The floor of a rack-mount coolant unit is a steel tray, and leaked coolant has to leave it at the back. Design the outlet: 2,000 a year.

Heights count from the tray's upper face, lengths from the outside of the rear panel. Both are 1.5 mm mild steel, welded together and coated afterwards. The panel's bottom flange lies on the floor and reaches 18 mm inward; panel and flange may be cut away to suit, up to 25 mm wide. The joint round the outlet must be watertight. The operator pushes on a hose of 18 mm bore and secures it with a clip. The outlet must carry 1 l/min by gravity, leave as little as possible standing on the floor, and stay below the electronics, which begin at 23.5 mm. Keep it within 40 mm behind the panel.

A round pipe would touch the floor along one line and be awkward to seal. I use 18 mm square bar of mild steel: its flat underside sits on the floor, and its straight sides give easy welds to floor and panel. It is sawn, drilled and turned, and coated together with the tray.

The 15 mm bore begins 1.5 mm above the floor, so a film of that depth stays behind. It ends at 16.5 mm, 7 mm below the electronics. Half full, it has 88 mm² of opening, and 1 l/min needs only 0.19 m/s through that.

The square part reaches 18 mm inward, as far as the panel's flange, and 4 mm outward, where it forms a shoulder for the hose. Behind it a round tail, 17.8 mm in diameter and 24 mm long, takes the 18 mm hose. Its last 3 mm taper to lead the hose on. The tail has no barb, since a clip holds the hose.

The part in FreeCAD (millimetres):

```python
"""Spout. Z points outward from the outside of the rear panel; the origin is on the bore's axis, 9 mm above the tray's upper face."""

import FreeCAD as App
import Part
from FreeCAD import Vector

SPOUT = 18
SPOUT_BORE = 15
SPOUT_Z = (-18, 4, 28)


def half(points):
    """Half section of a turned piece, from (r, z)."""
    corners = [Vector(r, 0, z) for r, z in points]
    return Part.Face(Part.makePolygon(corners + corners[:1]))


SPOUT_R = SPOUT / 2 - 0.1
SPOUT_TAIL = [(SPOUT_R - 0.5, SPOUT_Z[2]), (SPOUT_R, SPOUT_Z[2] - 3), (SPOUT_R, SPOUT_Z[1])]

tail = half([(0, SPOUT_Z[2]), *SPOUT_TAIL, (0, SPOUT_Z[1])]).revolve(Vector(0, 0, 0), Vector(0, 0, 1), 360)

block = Part.makeBox(SPOUT, SPOUT, SPOUT_Z[1] - SPOUT_Z[0], Vector(-SPOUT / 2, -SPOUT / 2, SPOUT_Z[0]))
bore = Part.makeCylinder(SPOUT_BORE / 2, SPOUT_Z[2] - SPOUT_Z[0] + 2, Vector(0, 0, SPOUT_Z[0] - 1))
spout = block.fuse(tail).cut(bore).removeSplitter()

result = spout
Part.show(result)
```
